The white face of a toy robot closes the front of a blue hood with a 1.3 wall, whose rim at y = -8.9 is 33.0 wide and runs from z = 46.7 to 75.1 (mm from the floor under the neck, y backward); the face may reach y = -18. Two thread-forming screws, 1.7 by 6, come through the hood's back at x = ±8, z = 51.6 with their heads seated at y = 2.0, where sockets 3.65 across run from y = 0 to 0.8. A shield-shaped visor, 23.2 wide from z = 56.2 to 70.2, is cemented on the front and lit by a lamp behind it at z = 61, its three 1.2 pegs standing 1.5 inside its edge; a thumb may press the face with 30 N, and 200,000 are made a year.

A separate white moulding gives the second colour without paint, so the face is its own ABS shell, 1.3 mm thick and domed to y = -16.6. Its edge meets the hood's rim all round, and a thumb's 30 N goes straight into that rim.

The screws must reach it through the hood. Two bosses therefore run back to y = 0.8 and end as 3.5 mm spigots in the sockets, which also centre the face low down. The screws' tips end at y = -4.0, so 4.8 mm of each lies in its 1.35 mm pilot, and the hole runs on beyond the tip.

At crown and chin a lip 12 mm wide reaches 1 mm into the hood with 0.1 mm of clearance, and keeps the seam level.

The window is cut 0.9 mm inside the visor's outline. This leaves a ledge for cement, and its edge touches the visor's pegs, so the window itself sets the visor.

CAD program (CadQuery, mm):

```python
"""Blue face."""

import math

import cadquery as cq

WALL = 1.3
DRAFT = 0.6
SHELL_DRAFT = 1.5
PILOT = 1.35
PILOT_L = 5.6
BOSS_D = 3.5
# half outlines for x >= 0, from bottom to top, as (x, z)
BLUE_HALF = ((0, 45.3), (7, 45.8), (12.6, 48.1), (16.6, 52.8), (18.1, 60), (17.2, 67.6), (13.3, 72.9), (7, 75.6), (0, 76.4))
VISOR = ((0, 56.2), (2.2, 56.7), (6, 58.9), (10.1, 62), (11.6, 65.6), (10.7, 68.6), (8, 69.8), (4, 70.1), (0, 70.2))
DEPTH = 16.6  # how far the dome rises along -y
FULL = 2.7  # 2 is an ellipsoid, 5 a cushion
APEX = 61  # height of its crown
HEAD_SCREW, SPIGOT = (8, 51.6), 0.8
HEAD_SCREWS = [(-HEAD_SCREW[0], HEAD_SCREW[1]), HEAD_SCREW]
FACE_SEAM = -8.9  # between the blue robot's face and hood
VISOR_LAP = 0.9


def sin(degrees):
    return math.sin(math.radians(degrees))


def both(half):
    """A half outline and its mirror image."""
    return [*half, *((-x, z) for x, z in reversed(half) if x)]


def inset(points, by):
    """The counterclockwise outline with its sides moved inwards."""
    out = []
    for a, b, c in zip([points[-1], *points], points, [*points[1:], points[0]]):
        come = cq.Vector(b[0] - a[0], b[1] - a[1]).normalized()
        go = cq.Vector(c[0] - b[0], c[1] - b[1]).normalized()
        k = by / (1 + come.dot(go))
        out.append((b[0] - (come.y + go.y) * k, b[1] + (come.x + go.x) * k))
    return out


def loop(points, y):
    """A smooth closed curve through the points, at this y."""
    spots = [cq.Vector(x, y, z) for x, z in points]
    way = (spots[1] - spots[-1]).normalized()
    return cq.Wire.assembleEdges([cq.Edge.makeSpline([*spots, spots[0]], tangents=[way, way], scale=False)])


def prism(points, start, end, draft=DRAFT):
    """The outline at start, drawn to end and narrowing by the draft."""
    if not draft:
        solid = cq.Solid.extrudeLinear(loop(points, start), [], cq.Vector(0, end - start, 0))
    else:
        far = inset(points, abs(end - start) * math.tan(math.radians(draft)))
        solid = cq.Solid.makeLoft([loop(points, start), loop(far, end)], True)
    return cq.Workplane(obj=solid)


def posts(start, end, d, draft):
    """Pins or holes at the head screws, of diameter d at start, narrowing by the draft."""
    length = abs(end - start)
    cone = cq.Solid.makeCone(d / 2, d / 2 - length * sin(draft), length)
    return (
        cq.Workplane("XZ", origin=(0, start, 0))
        .pushPoints(HEAD_SCREWS)
        .eachpoint(lambda loc: cone.moved(loc), True)
    )


def block(x0, x1, y0, y1, z0, z1):
    return cq.Workplane("XY").box(x1 - x0, y1 - y0, z1 - z0, centered=False).translate((x0, y0, z0))


def swell(grow, rise):
    """How large the dome's section is at this share of its depth."""
    lean = sin(SHELL_DRAFT) * (DEPTH + grow) / min(max(p[0] for p in BLUE_HALF), BLUE_HALF[-1][1] - APEX, APEX - BLUE_HALF[0][1])
    return max(1 - rise ** FULL, 0) ** (1 / FULL) * (1 - lean * rise)


def section(grow, y):
    size = swell(grow, abs(y) / (DEPTH + grow))
    return [(x * size, APEX + (z - APEX) * size) for x, z in inset(both(BLUE_HALF), -grow)]


def dome(grow=0):
    """The skin as a solid, grown or shrunk by a wall: a loft through sections at even steps."""
    depth, width = DEPTH + grow, max(p[0] for p in BLUE_HALF)
    rises = [r for k in range(4000) if swell(grow, r := 1 - (1 - k / 4000) ** FULL) > 0.05]
    line = [(r * depth, swell(grow, r) * width) for r in rises]
    run = [0]
    for a, b in zip(line, line[1:]):
        run.append(run[-1] + math.dist(a, b))
    count = 12
    heights = [-max(p[0] for p, s in zip(line, run) if s <= run[-1] * k / count + 1e-9) for k in range(count + 1)]
    return cq.Workplane(obj=cq.Solid.makeLoft([loop(section(grow, y), y) for y in heights]))


opening = section(-WALL, FACE_SEAM)
lip = (
    prism(inset(opening, 0.1), FACE_SEAM + 1, FACE_SEAM - 5, 0)
    .cut(prism(inset(opening, 1), FACE_SEAM + 1.1, FACE_SEAM - 5.1), clean=False)
    .intersect(block(-6, 6, -20, 0, 0, 90), clean=False)
)
head_bosses = posts(SPIGOT, -DEPTH, BOSS_D, -DRAFT)
spigots = (
    cq.Workplane("XZ", origin=(0, SPIGOT, 0))
    .pushPoints(HEAD_SCREWS)
    .circle(BOSS_D / 2)
    .extrude(SPIGOT + 0.5)
)

# The holes in which the screws form their thread
pilot_length = PILOT_L + 1.1
head_pilots = posts(SPIGOT + 0.1, SPIGOT - PILOT_L - 1, PILOT + pilot_length * sin(DRAFT), DRAFT)
visor_window = prism(inset(both(VISOR), VISOR_LAP), -10, -25, -DRAFT)

inside = dome(-WALL / 2)
face = (
    dome()
    .cut(block(-30, 30, FACE_SEAM, 1, 0, 90), clean=False)
    .cut(dome(-WALL), clean=False)
    .union(inside.intersect(lip, clean=False), clean=False)
    .union(inside.intersect(head_bosses, clean=False), clean=False)
    .union(spigots, clean=False)
    .cut(visor_window, clean=False)
    .cut(head_pilots, clean=False)
)

result = face
```
